- Upper housing of a classroom robot's right drive module; 5,000 a year.
- Datum: middle of the module's stud pattern, at its lower rim; x toward the wheel, y rearward, z up.
- Top: carries 2 x 5 studs for the deck, at z 38.4, on a 16 mm grid; 9.4 mm wide, 4.5 mm high.
- Gear motor, to be held down: gear case x -4.8 to 14, y -1.8 to 35.2, top at z 30.4. Its neck and can run forward to y -30.5, no higher than the case, and a tab runs back to y 39.7. Its shaft points to +x at y 24, z 19.2.
- Wheel: inner edge at x 22, hollow to x 28.9. Its neck grows from 8.4 mm at x 15.6 to 9 mm.
- Floor plate, entering from below: x -14.65 to 16.75, y ±40.75, z 4.8 to 6.3. Its posts end at z 28, at (-8.7, ±16) and (0, -35.5), for 2.2 mm screws.
- Cable grommet: 5 mm waist, rear wall, x -10.5, z 11.
- The next module begins at x -16.1.
- Falls load the wheel; its plastic shaft yields near 30 N.

The shell has to drop over a motor whose shaft already sticks out, and then protect that shaft. Injection-moulded ABS suits the stud fits and the volume.

- **Slots:** those for the shaft and grommet are open at the bottom, so the shell lowers straight on. One slide forms the outer side.
- **Hood:** it reaches to x 28, 6 mm into the wheel, about 0.4 mm clear of the neck. In a fall the neck meets it before the shaft yields.
- **Hold-down:** two ribs, at y 2 and y 31.5, reach down to z 30.4, the level of the gear case's top.
- **Floor seat:** a rebate takes the floor plate. Eight small ribs in it centre the plate to within a few hundredths of a millimetre, which keeps the sockets below in line with the studs above.
- **Screws:** three 5 mm bosses end at z 28, with 1.75 mm pilot holes.

Walls are 1.5 mm with 1° of draft. Six low ribs run along the outer side.

The part in CadQuery (millimetres):

```python
"""Motor shell right."""

import math
import cadquery as cq

WALL = 1.5
DRAFT, HOUSING_DRAFT = 0.7, 1  # bricks, ribs and bosses; walls of the housings
SLOPE, HOUSING_SLOPE = math.tan(math.radians(DRAFT)), math.tan(math.radians(HOUSING_DRAFT))
SLIP = 0.3
LEAD_IN = 0.3
ROOT_R = 0.6
PITCH, BRICK_GAP, BRICK_H = 16, 0.2, 9.6
STUD, STUD_H = 9.4, 4.5  # across the flats of the octagon
STUD_BORE = 6.5  # takes the tube of a small-stud brick
SOCKET_H = 4.8
PILOT = 1.75
BOSS_D = 5
AXLE_Y = 24
BLOCK_H = 4 * BRICK_H
SHAFT_H = BLOCK_H / 2
CEILING, FLOOR_TOP = BLOCK_H - WALL, SOCKET_H + WALL
REBATE_WALL = 1.0
REBATE_R = 1.6
CENTRING_H, CENTRING_R, CENTRING_END = 0.15, 1, 7  # the side ribs stand this far from the ends
MOTOR_GRID = (2, 5)
BLOCK_SIDE, BLOCK_OUT, BLOCK_END, BLOCK_EDGE = PITCH - BRICK_GAP / 2, 18, 42, 1.5
MOTOR_OUTLINE = (-BLOCK_SIDE, BLOCK_OUT, -BLOCK_END, BLOCK_END)
SIDE_RIBS, SIDE_RIB_PITCH, SIDE_RIB_L, SIDE_RIB_W, SIDE_RIB_H, SIDE_RIB_R, SIDE_RIB_TAPER = 6, 5, 74, 2.6, 0.9, 1, 30
SKIRT = 1.2
SHAFT_SLOT, HOOD_ROOT, HOOD_END, HOOD_TIP_Z = 9.2, 17.3, 28, 14
MOTOR_SCREWS, MOTOR_POST_TOP = [(-8.7, -16), (-8.7, 16), (0, -35.5)], 28
CRADLE_YS = (2, 31.5)
GROMMET_X = -10.5
GROMMET_Z = 11
GROMMET_WAIST = 5
GEAR_FACE = 14
GEAR_W = 18.8
GEAR_H = 22.4


def inset(outline, by):
    x0, x1, y0, y1 = outline
    return x0 + by, x1 - by, y0 + by, y1 - by


def row(count, pitch, middle=0):
    return [middle + (k - (count - 1) / 2) * pitch for k in range(count)]


def stud_places(grid, y=0):
    return [(u, v) for u in row(grid[0], PITCH) for v in row(grid[1], PITCH, y)]


def drafted_box(outline, height, draft):
    x0, x1, y0, y1 = outline
    return (
        cq.Workplane("XY", origin=((x0 + x1) / 2, (y0 + y1) / 2, 0))
        .rect(x1 - x0, y1 - y0)
        .extrude(height, taper=draft)
    )


def octagon(flats):
    """The corners of an octagon with a flat on +x."""
    r = flats / 2 / math.cos(math.pi / 8)
    angles = [math.radians(22.5 + 45 * k) for k in range(8)]
    return [(r * math.cos(a), r * math.sin(a)) for a in angles]


def pilot_holes(part, places, z, depth):
    """Cuts pilot holes with a lead-in into the part, from z upward."""
    for x, y in places:
        at = cq.Vector(x, y, z)
        part = part.cut(cq.Solid.makeCone(PILOT / 2, PILOT / 2 - depth * SLOPE, depth, at))
        part = part.cut(cq.Solid.makeCone(PILOT / 2 + LEAD_IN, PILOT / 2 - LEAD_IN, 2 * LEAD_IN, at))
    return part


def stud():
    return (
        cq.Workplane("XY")
        .polyline(octagon(STUD))
        .close()
        .extrude(STUD_H, taper=DRAFT)
        .faces(">Z")
        .edges()
        .chamfer(LEAD_IN)
        .cut(cq.Solid.makeCone(STUD_BORE / 2 - STUD_H * SLOPE, STUD_BORE / 2, STUD_H))
    )


def room(outline, height, draft):
    """The hollow of a shell that is open below."""
    return drafted_box(inset(outline, WALL), height - WALL, draft).edges("not <Z").fillet(ROOT_R)


def shell_body(outline, height, edge, studs, draft=DRAFT):
    """A hollow box with chamfered edges and studs on top."""
    part = drafted_box(outline, height, draft).edges("not <Z").chamfer(edge)
    part = part.cut(room(outline, height, draft))
    one_stud = stud()
    for x, y in studs:
        part = part.union(one_stud.translate((x, y, height)))
    return part


def rebate(outline):
    """The step in a block's rim that its floor seats in, less the eight ribs that centre the floor."""
    x0, x1, y0, y1 = inset(outline, REBATE_WALL)
    profile = cq.Sketch().rect(x1 - x0, y1 - y0).vertices().fillet(REBATE_R)
    part = (
        cq.Workplane("XY", origin=((x0 + x1) / 2, (y0 + y1) / 2, 0))
        .placeSketch(profile)
        .extrude(FLOOR_TOP, taper=HOUSING_DRAFT)
    )
    x0, x1, y0, y1 = inset(outline, REBATE_WALL + CENTRING_H - CENTRING_R)
    sides = [(x, y) for x in (x0, x1) for y in (y0 + CENTRING_END, y1 - CENTRING_END)]
    ends = [(x, y) for x in row(2, CENTRING_END - 2 * CENTRING_R) for y in (y0, y1)]
    for x, y in sides + ends:
        part = part.cut(
            cq.Solid.makeCone(CENTRING_R, CENTRING_R + FLOOR_TOP * HOUSING_SLOPE, FLOOR_TOP, cq.Vector(x, y, 0))
        )
    return part


def arch(workplane, height, width):
    """An outline that is round at the top and widens a little down to the rim."""
    foot = width / 2 + 2 * height * SLOPE
    return (
        workplane.moveTo(width / 2, height)
        .threePointArc((0, height + width / 2), (-width / 2, height))
        .lineTo(-foot, 0)
        .lineTo(foot, 0)
        .close()
    )


def shaft_arch(start, width, slope):
    """An arch around the shaft from start to the hood's end, that grows outward by the slope."""
    length = HOOD_END - start
    root = arch(cq.Workplane("YZ", origin=(start, AXLE_Y, 0)), SHAFT_H, width).val()
    end = root.offset2D(length * slope, "intersection")[0].translate(cq.Vector(length, 0, 0))
    return cq.Workplane(obj=cq.Solid.makeLoft([root, end], True))


def shaft_slot():
    return shaft_arch(BLOCK_OUT - 2 * WALL, SHAFT_SLOT, SLOPE)


def grommet_slot():
    workplane = cq.Workplane("XZ", origin=(GROMMET_X, BLOCK_END, 0))
    return arch(workplane, GROMMET_Z, GROMMET_WAIST).extrude(2 * WALL, both=True)


def hood():
    """It reaches into the wheel over the hub's neck, and takes a hard push or a drop off the motor's acetal shaft."""
    below = (
        cq.Workplane("XZ", origin=(0, AXLE_Y, 0))
        .polyline([(HOOD_ROOT, 0), (HOOD_END, 0), (HOOD_END, HOOD_TIP_Z)])
        .close()
        .extrude(SHAFT_SLOT, both=True)
    )
    return shaft_arch(HOOD_ROOT, SHAFT_SLOT + 2 * WALL + SLIP, -SLOPE).cut(below)


def side_rib():
    return (
        cq.Workplane("XY")
        .slot2D(SIDE_RIB_L, SIDE_RIB_W)
        .extrude(SIDE_RIB_H, taper=SIDE_RIB_TAPER)
        .faces(">Z")
        .edges()
        .fillet(SIDE_RIB_R)
    )


def make_motor_shell_right():
    side = cq.Plane(origin=(BLOCK_OUT, 0, 0), xDir=(0, 1, 0), normal=(1, 0, HOUSING_SLOPE))
    gear_top = SHAFT_H + GEAR_H / 2
    shell = shell_body(MOTOR_OUTLINE, BLOCK_H, BLOCK_EDGE, stud_places(MOTOR_GRID), HOUSING_DRAFT)
    rib = side_rib().val()
    for z in row(SIDE_RIBS, SIDE_RIB_PITCH, SHAFT_H):
        shell = shell.union(cq.Workplane(obj=rib.moved(cq.Location(side) * cq.Location((0, z, 0)))))
    shell = shell.union(hood())
    shell = shell.cut(rebate(MOTOR_OUTLINE)).cut(shaft_slot()).cut(grommet_slot())

    # ribs that hold the motor down
    x0, x1 = GEAR_FACE - GEAR_W, BLOCK_OUT - WALL
    narrowing = 2 * (CEILING - gear_top) * SLOPE
    for y in CRADLE_YS:
        shell = shell.union(
            cq.Workplane("XY", origin=((x0 + x1) / 2, y, CEILING))
            .rect(x1 - x0, SKIRT)
            .workplane(offset=gear_top - CEILING)
            .rect(x1 - x0 - narrowing, SKIRT - narrowing)
            .loft(ruled=True)
        )

    # screw bosses
    for x, y in MOTOR_SCREWS:
        shell = shell.union(
            cq.Workplane("XY", origin=(x, y, CEILING))
            .circle(BOSS_D / 2)
            .workplane(offset=MOTOR_POST_TOP - CEILING)
            .circle(BOSS_D / 2 - (CEILING - MOTOR_POST_TOP) * SLOPE)
            .loft(ruled=True)
        )
    return pilot_holes(shell, MOTOR_SCREWS, MOTOR_POST_TOP, CEILING - MOTOR_POST_TOP)


result = make_motor_shell_right()
```
